- Closes the end of a cabinet 2,148 mm high and forms the back of a sliding-door pocket.
- Datum: the panel's foot, its pocket face, and the inner wall's cabin face. The inner and outer walls, 447.6 mm apart inside, run 25 mm or more into the pocket; the inner one turns in at 29 mm, and above height 2,003 mm it stops at the pocket face.
- Door track, from height 2,008 mm up, crossing the inner edge: M5 screws at 70 and 385 mm across, heights 2,062 and 2,105 mm. An open 25 kg leaf hangs from it, 50 mm out.
- Front fascia: M5 screws through its side, 45 mm out, heights 111.5, 751.5, 1,391.5 and 2,031.5 mm.
- Light curtain: 3.5 mm tapping screws 30 mm across, heights 158 and 1,858 mm. Its 16 beams cross the inner edge 16 mm out, heights 258 to 1,758 mm.
- Cable grommet, 20 mm hole: 426 mm across, height 2,018 mm.
- Filtered air at up to 470 Pa behind, heights 528–1,838 mm.
- 400 a year.

This panel is a wall of the clean-air chamber and also the mounting face for a door. I make it from one 1.2 mm sheet of 304, laser cut and folded into a channel. Bare stainless cannot shed paint into the filtered air.

The two flanges point into the pocket and lie against the cabinet's walls, where they are welded. They differ in length:

- **Inner, 25 mm:** stops before the turned edge of the inner wall. It has 8 mm holes for the light beams, and is cut away above 2,003 mm, 5 mm below the track.
- **Outer, 60 mm:** reaches past the outer wall to take the fascia's screws at 45 mm.

An M5 thread would have one and a half turns in 1.2 mm, so the track and fascia screws go into clinch nuts, in eight 6.4 mm holes. The curtain's light bar needs only 2.8 mm pilot holes.

Every hole in the face lies above or below the chamber, so the part that holds pressure is unbroken.

CAD program (OpenSCAD, mm):

```openscad
// Near end panel.
// The origin is the middle of its face toward the cabinet: x runs toward the outer wall, y up, z into the pocket.
// Places on the wall count from the middle of the doorway, 400 mm from the inner wall's cabin face,
// and from the ground, 142 mm below the panel's foot.

$fn = 96;

WIDTH = 1700;
BODY_H = 2250;
LEG_H = 90;
DOORWAY_W = 800;
TUBE = 50;  // square tube of the base and of the top frame
TUBE_R = 4;
SKIN = 1.2;
PLATE = 2;
INNER_X = DOORWAY_W / 2;
OUTER_X = WIDTH / 2;
BASE_Z = LEG_H + TUBE;
ROOF_Z = LEG_H + BODY_H;
FLOOR_Z = BASE_Z + PLATE;
EAVES_Z = ROOF_Z - TUBE;
WALL_H = EAVES_Z - FLOOR_Z;
WALL_Z = (EAVES_Z + FLOOR_Z) / 2;
TALL_BEND_R = TUBE_R - SKIN;  // full-height panels are as round as the tubes beside them
CABINET_X = (INNER_X + OUTER_X) / 2;
DECK_W = OUTER_X - INNER_X - 2 * SKIN;
DOOR_LIP = 30;
DOOR_LIP_TOP = 2145;
POCKET_LIP = 60;
LIP_BACKING = 25;
GLAND_D = 20;
EAVES_GAP = 5;  // jambs, fascias and header covers stand so far short of the top rail, and a lip seal closes the gap
FRAME_H = WALL_H - EAVES_GAP;
FRAME_Z = FLOOR_Z + FRAME_H / 2;
FASCIA_FIX_ZS = [-960, -320, 320, 960];  // from the fascia's middle: a screw through its side into the outer lip at each
CURTAIN_X = 430;
CURTAIN_Z = 1150;
CURTAIN_PITCH = 1700;
BEAMS = 16;
BEAM_PITCH = 100;
BEAM_D = 8;
BEAM_OUT = 16;
TRACK_Z = 2150;
STOP_Z = 2186;
DRIVE_RIB = 25;
BELT_Z = 2247;
PILOT_D = 2.8;  // for a 3.5 screw
CLINCH_SHANK = 6.4;
FASCIA_SCREW_LAP = 15;
TRACK_END_XS = [470, 785];
TRACK_LOW_Z = (STOP_Z + BELT_Z - DRIVE_RIB) / 2;

x = DECK_W / 2;

function arc(c, r, from, to, n = 24) =
    [for (i = [0 : n]) let (a = from + (to - from) * i / n) c + r * [cos(a), sin(a)]];

// The section of the folded sheet, with its lips up.
module folded() {
    bend = TALL_BEND_R + SKIN;
    left = [-x + bend, bend];
    right = [x - bend, bend];
    polygon(concat(
        [[-x, SKIN + LIP_BACKING]],
        arc(left, bend, 180, 270),
        arc(right, bend, 270, 360),
        [[x, SKIN + POCKET_LIP], [x - SKIN, SKIN + POCKET_LIP]],
        arc(right, TALL_BEND_R, 360, 270),
        arc(left, TALL_BEND_R, 270, 180),
        [[-x + SKIN, SKIN + LIP_BACKING]]
    ));
}

// A hole through the web, at a place on the wall.
module web_hole(wall_x, wall_z, d, depth = 8)
    translate([wall_x - CABINET_X, wall_z - WALL_Z, 0])
        cylinder(d = d, h = depth, center = true);

// A hole through the lip on one side, so far out from the inside of the wall.
module lip_hole(side, wall_z, out, d, depth = 8)
    translate([side * x, wall_z - WALL_Z, out])
        rotate([0, 90, 0])
            cylinder(d = d, h = depth, center = true);

difference() {
    rotate([90, 0, 0])
        linear_extrude(WALL_H, center = true)
            folded();

    // the track passes here
    translate([-x, WALL_H / 2, 0])
        cube([2 * TALL_BEND_R + 3 * SKIN, 2 * (EAVES_Z - DOOR_LIP_TOP), 4 * DOOR_LIP], center = true);

    // track end screws
    for (track_x = TRACK_END_XS, z = [TRACK_LOW_Z, BELT_Z])
        web_hole(track_x, z, CLINCH_SHANK);

    // fascia screws
    for (z = FASCIA_FIX_ZS)
        lip_hole(1, FRAME_Z + z, SKIN + POCKET_LIP - FASCIA_SCREW_LAP, CLINCH_SHANK);

    // curtain screws
    for (s = [1, -1])
        web_hole(CURTAIN_X, CURTAIN_Z + s * CURTAIN_PITCH / 2, PILOT_D);

    // beam ports
    for (k = [0 : BEAMS - 1])
        lip_hole(-1, CURTAIN_Z + (k - (BEAMS - 1) / 2) * BEAM_PITCH, SKIN + BEAM_OUT, BEAM_D);

    // end grommet
    web_hole(826, TRACK_Z + 10, GLAND_D);
}
```
